The spring of a small speed governor needs a rear abutment on its 9.97 mm stem, which turns at up to 12,000 rpm in oiled air, and the same piece has to stop the sliding valve sleeve. Measured forward from the circlip that backs it, the sleeve must stop at 3 mm, just behind air ports that begin at 3.1 mm, and the spring (12.2 mm bore, 14.4 mm outside) ends at 1.5 mm, on a 12 x 18 mm shim 0.5 mm thick. Shims up to 1 mm in all may be packed there to set the speed, the sleeve's end is 11.9 mm across, the spring force reaches 23 N, and 1,000 governors are built a year.

One stepped ring does both jobs, so the valve's end stop and the spring's seat are both measured from the same circlip. It is turned and parted off from 42CrMo4 and blackened; steel suits a face that the sleeve meets each time the ports shut.

The flange is 1 mm thick, which puts a 0.5 mm shim's front face at 1.5 mm. It is 15 mm across and so backs the full width of the 14.4 mm spring through the shim.

From it an 11.9 mm neck reaches 2 mm forward to the stopping face at 3 mm, 0.1 mm clear of the ports. The neck also centres shim and spring. On the bare stem, the 12 mm shim could sit 1 mm off the axis and shake the governor at 12,000 rpm. Ahead of the flange, 1.5 mm of the neck is straight, enough for the full 1 mm of shims, and a 0.5 mm chamfer leads them on. The 10 mm bore slides over the stem.

CAD program (build123d, mm):

```python
"""Spring seat. z runs rearward, and the circlip backs the seat at z = 18.5."""

from build123d import *

PLAY = 0.1
SHIM_BORE = 12
SHIM_T = 0.5
YOKE_END = 6.5
STEM_D = 10
SPRING_FITTED = 9.5
SPRING_Z = YOKE_END + 1
SHIM_Z = SPRING_Z + SPRING_FITTED
SHUT_Z, STEM_CLIP_Z = SHIM_Z - 1.5, SHIM_Z + SHIM_T + 1  # the spring seat's two faces
VALVE_D = SHIM_BORE - PLAY
VALVE_FLANGE_D = 15
SPRING_SEAT_OUT = [(VALVE_D, SHUT_Z, 0.5), (VALVE_D, SHIM_Z + SHIM_T), (VALVE_FLANGE_D, SHIM_Z + SHIM_T), (VALVE_FLANGE_D, STEM_CLIP_Z)]
SPRING_SEAT_IN = [(STEM_D, SHUT_Z), (STEM_D, STEM_CLIP_Z)]


def chamfered(outline):
    """The (radius, z) corners of an outline, with its chamfers cut."""
    corners, points = [Vector(d / 2, z) for d, z, *_ in outline], []
    for i, (corner, (_, _, *size)) in enumerate(zip(corners, outline)):
        sides = corners[i - 1], corners[(i + 1) % len(corners)]
        points += [corner + (side - corner).normalized() * size[0] for side in sides] if size else [corner]
    return [(p.X, p.Y) for p in points]


def section(outside, inside=None):
    """Half section of a turned piece, ready to revolve."""
    inside = inside or [(0, outside[0][1]), (0, outside[-1][1])]
    with BuildSketch(Plane.XZ) as half:
        Polygon(*chamfered(outside + inside[::-1]), align=None)
    return half.sketch


with BuildPart() as seat:
    revolve(section(SPRING_SEAT_OUT, SPRING_SEAT_IN))

result = seat.part
```
